A pump's relief pressure is set by how far its spring is compressed. This part sets the spring and is reached from outside. Depths are from the pump's outer face.

- Spring: 8.6 mm outside, 20.7 mm free, 17.5 N/mm. Its inner end rests at 18.5 mm depth. It must press with 82 N when set.
- It must be impossible to set more than about 91 N, or the relief opens too late.
- Holder: M12 × 1 internal thread from 5.8 to 14.5 mm depth, in a 17.5 mm wide mouth. Threadlocker keeps the setting.
- A 3 mm rod passes along the axis and moves 2 mm outward past the face, where a switch sits close by; nothing may stand out beyond the face.
- Splashed with water; set once on a test bench, 100,000 a year.

The limit on force becomes a limit on depth. For 82 N the spring is 16 mm long, so its outer end sits 2.5 mm deep. Another 0.5 mm adds 9 N and reaches the limit. The screw's 13.8 mm head therefore ends 0.5 mm above the holder: after half a turn it lands there and goes no further.

The spring lies in a 9 mm cup with 0.2 mm of play all round, inside the M12 thread, which saves length. At the thread relief the wall is 0.85 mm; the spring's 117 N when the relief is open gives it only 4 to 5 MPa.

A 3.2 mm hole lets the rod through. Because the rod fills the middle, the drive is a slot across the whole face, 2 mm wide and 1 mm deep, for a forked driver. With a spring of exactly the stated force, the face lies 0.5 mm inside the pump's. A spring that presses 5% harder gives 82 N only with the screw 0.23 mm further out: a face set level with the pump's would then stand out by that much, which isn't allowed, while this one still lies 0.27 mm inside.

Brass C360 turns quickly and doesn't rust.

CAD program (FreeCAD, mm):

```python
"""Adjusting screw."""

import FreeCAD as App
import Part
from FreeCAD import Vector

LEAD = 0.4  # chamfer round the head's face
GUIDE_THREAD = 17
ADJUSTER_LIMIT = 0.5
ADJUSTER_SUNK = 0.5  # depth of the head's face inside the pump's, so that a harder spring doesn't bring it out
GUIDE_Z = 5.8
ROD_D = 3
ADJUSTER_THREAD, ADJUSTER_D, ADJUSTER_L, ADJUSTER_FLOOR, ADJUSTER_CUP, DRIVER = 12, 13.8, 12, 2.5, 9, (2, 1.5)  # a slot for a forked driver, its depth taken from the pump's face
ADJUSTER = [(ADJUSTER_D - 2 * LEAD, ADJUSTER_SUNK), (ADJUSTER_D, ADJUSTER_SUNK + LEAD), *[(d, GUIDE_Z - ADJUSTER_LIMIT) for d in (ADJUSTER_D, ADJUSTER_THREAD)], (ADJUSTER_THREAD, ADJUSTER_L - 0.6), (ADJUSTER_THREAD - 1.2, ADJUSTER_L)]
ADJUSTER_RELIEF = (ADJUSTER_THREAD - 1.3, GUIDE_Z - ADJUSTER_LIMIT, GUIDE_Z + 1)

bore = ROD_D + 0.2
relief_d, relief_start, relief_end = ADJUSTER_RELIEF

profile = [(bore / 2, ADJUSTER_SUNK), *[(d / 2, z) for d, z in ADJUSTER], (bore / 2, ADJUSTER_L)]
outline = Part.makePolygon([Vector(x, 0, z) for x, z in profile + profile[:1]])
screw = Part.Face(outline).revolve(Vector(0, 0, 0), Vector(0, 0, 1), 360)

relief_h = relief_end - relief_start
relief_base = Vector(0, 0, relief_start)
relief = Part.makeCylinder(ADJUSTER_D / 2, relief_h, relief_base).cut(
    Part.makeCylinder(relief_d / 2, relief_h, relief_base)
)
cup = Part.makeCylinder(ADJUSTER_CUP / 2, ADJUSTER_L - ADJUSTER_FLOOR, Vector(0, 0, ADJUSTER_FLOOR))
slot = Part.makeBox(
    GUIDE_THREAD, DRIVER[0], 2 * DRIVER[1], Vector(-GUIDE_THREAD / 2, -DRIVER[0] / 2, -DRIVER[1])
)

result = screw.cut(relief).cut(cup).cut(slot).removeSplitter()
Part.show(result)
```
